One sheet of the magnetic core of a two-phase stepper motor. The stack, 123 mm long, is also the motor's outer body. All positions are from the shaft axis.

- Rotor: 63.8 mm across, 50 teeth at 7.2 degrees, air gap 0.1 mm.
- Eight coils, 45 degrees apart, each of 38 turns of 1.14 mm wire at 6.5 A, wound in place from the bore.
- Torque with the current off should stay low.
- Four M5 screws run through at (49.5, -32) mm and every 90 degrees.
- The outline stays in a 110 mm square and clears 13 mm screw heads centred on an 88.9 mm square.
- The current alternates at up to 500 Hz.
- Sheets must hold together as a stack before they are bonded.

About 2.45 million a year.

At 500 Hz solid iron would lose too much to eddy currents, so the core is 0.5 mm M400-50A, stamped in a progressive die.

Eight poles, each 11 mm wide, carry six teeth apiece. The teeth are 1.5 mm wide at the gap and stand at 7 degrees, not the rotor's 7.2. The outer teeth of a pole are then half a degree out of line, which evens out the pull when the current is off.

Openings of about 4 mm between the poles' shoes let the wire in from the bore. The yoke is at least 6.2 mm thick, enough for half a pole's flux on each side.

The corners are cut back and rounded at 7 mm, which leaves 0.8 mm beside the screw heads. Holes of 5.5 mm pass the M5 screws. Four half-sheared dimples, 3 mm across and 0.25 mm high, lock each sheet into the next.

The model, in CadQuery:

```python
"""Stator lamination."""

import math
import cadquery as cq

FRAME = 110
HALF = FRAME / 2
RECESS_EDGE = 35.5  # where a corner recess meets the side, from the middle
RECESS_CORNER = 38  # its inner corner, which clears an M8 socket head, 13 across
RECESS_R = 7
EDGE_R = 4
FLUTE_AT = 21  # two shallow flutes run along each side of the stack
FLUTE_R = 7
FLUTE_DEEP = 0.3
TIE_AT = (49.5, -32)
TIE_HOLE = 5.5
SHEET = 0.5
BORE_D = 64
POLES = 8
POLE_TEETH = 6
POLE_TOOTH_PITCH = 7  # degrees, against the rotor's 7.2: less detent torque
POLE_W = 11
NECK_AT = 37  # a pole's neck runs from here to the yoke
YOKE_AT = 48.5
SHOE_T = 3  # at the shoe's tips
SLOT_R = 1
TOOTH_W = 1.5  # at the air gap, 3/8 of the pitch
TOOTH_H = 1.6
TOOTH_FLANK = 15  # degrees
DIMPLE_D = 3  # half-sheared interlocks
DIMPLE_H = 0.25
STATOR_DIMPLE_AT = (48.5, 30)


def turned(point, angle):
    """A point of the cross-section, turned about the axis."""
    c, s = math.cos(math.radians(angle)), math.sin(math.radians(angle))
    return (point[0] * c - point[1] * s, point[0] * s + point[1] * c, *point[2:])


def polar(radius, angle):
    return turned((radius, 0), angle)


def all_round(points, count):
    return [turned(p, k * 360 / count) for k in range(count) for p in points]


TIES = all_round([TIE_AT], 4)
STATOR_DIMPLES = all_round([STATOR_DIMPLE_AT], 4)
BODY_CORNERS = all_round([(HALF, RECESS_EDGE, EDGE_R), (RECESS_CORNER, RECESS_CORNER, RECESS_R), (RECESS_EDGE, HALF, EDGE_R)], 4)


def outline(corners):
    """A closed wire from corners (x, y, radius)."""
    points = [cq.Vector(x, y, 0) for x, y, _ in corners]
    path = cq.Workplane("XY")
    for k, at in enumerate(points):
        radius = corners[k][2]
        back, on = (points[k - 1] - at).normalized(), (points[(k + 1) % len(points)] - at).normalized()
        half = back.getAngle(on) / 2
        leg, rise = radius / math.tan(half), radius / math.sin(half) - radius
        start = at + back * leg
        path = path.lineTo(start.x, start.y) if k else path.moveTo(start.x, start.y)
        if radius:
            path = path.threePointArc(at + (back + on).normalized() * rise, at + on * leg)
    return path.close()


def tooth_gap(radius, pitch, way):
    """The four corners of the gap between two teeth, on +x; way is +1 in the stator and -1 in the rotor."""
    edge = polar(radius, pitch / 2 - math.degrees(TOOTH_W / 2 / radius))
    root = (radius + way * TOOTH_H, edge[1] - TOOTH_H * math.tan(math.radians(TOOTH_FLANK)))
    return [(edge[0], -edge[1]), (root[0], -root[1]), root, edge]


SHOE_ANGLE = (POLE_TEETH - 1) / 2 * POLE_TOOTH_PITCH + math.degrees(TOOTH_W / BORE_D)
POLE_GAPS = [k * 360 / POLES + (n - (POLE_TEETH - 2) / 2) * POLE_TOOTH_PITCH for k in range(POLES) for n in range(POLE_TEETH - 1)]


def across_slot(points):
    """Points beside the pole on +x, then their mirror images beside the next pole."""
    return [*points, *(turned((p[0], -p[1], *p[2:]), 360 / POLES) for p in reversed(points))]


def slot_wall():
    """Corners (x, y, radius) of a coil slot, from one shoe's tip over the yoke to the next."""
    side = [(*polar(BORE_D / 2 + SHOE_T, SHOE_ANGLE), 0), (NECK_AT, POLE_W / 2, SLOT_R), (YOKE_AT, POLE_W / 2, SLOT_R)]
    wall = across_slot(side)
    return [*wall[:3], (YOKE_AT, YOKE_AT * math.tan(math.pi / POLES), 2 * SLOT_R), *wall[3:]]


def slot_corners():
    """A coil slot with its opening into the bore."""
    mouth = across_slot([(*polar(BORE_D / 2 - 1, SHOE_ANGLE), 0)])
    return [mouth[0], *slot_wall(), mouth[1]]


def flutes():
    return all_round([(HALF + FLUTE_R - FLUTE_DEEP, side * FLUTE_AT) for side in (-1, 1)], 4)


def gap_cutter(radius, pitch, way):
    """A tooth gap, carried on into the air."""
    gap = tooth_gap(radius, pitch, way)
    points = [*gap, (radius - way, gap[3][1]), (radius - way, gap[0][1])]
    return cq.Workplane("XY").polyline(points).close().extrude(SHEET)


def stator_sheet():
    sheet = outline(BODY_CORNERS).moveTo(0, 0).circle(BORE_D / 2).extrude(SHEET)
    slot = outline(slot_corners()).extrude(SHEET)
    for k in range(POLES):
        sheet = sheet.cut(slot.rotate((0, 0, 0), (0, 0, 1), k * 360 / POLES))
    gap = gap_cutter(BORE_D / 2, POLE_TOOTH_PITCH, 1)
    for angle in POLE_GAPS:
        sheet = sheet.cut(gap.rotate((0, 0, 0), (0, 0, 1), angle))
    return (
        sheet
        .pushPoints(flutes()).circle(FLUTE_R).cutBlind(SHEET)
        .pushPoints(TIES).circle(TIE_HOLE / 2).cutBlind(SHEET)
    )


result = (
    stator_sheet()
    .pushPoints(STATOR_DIMPLES).circle(DIMPLE_D / 2).extrude(SHEET + DIMPLE_H)
    .pushPoints(STATOR_DIMPLES).circle(DIMPLE_D / 2).cutBlind(DIMPLE_H)
)
```
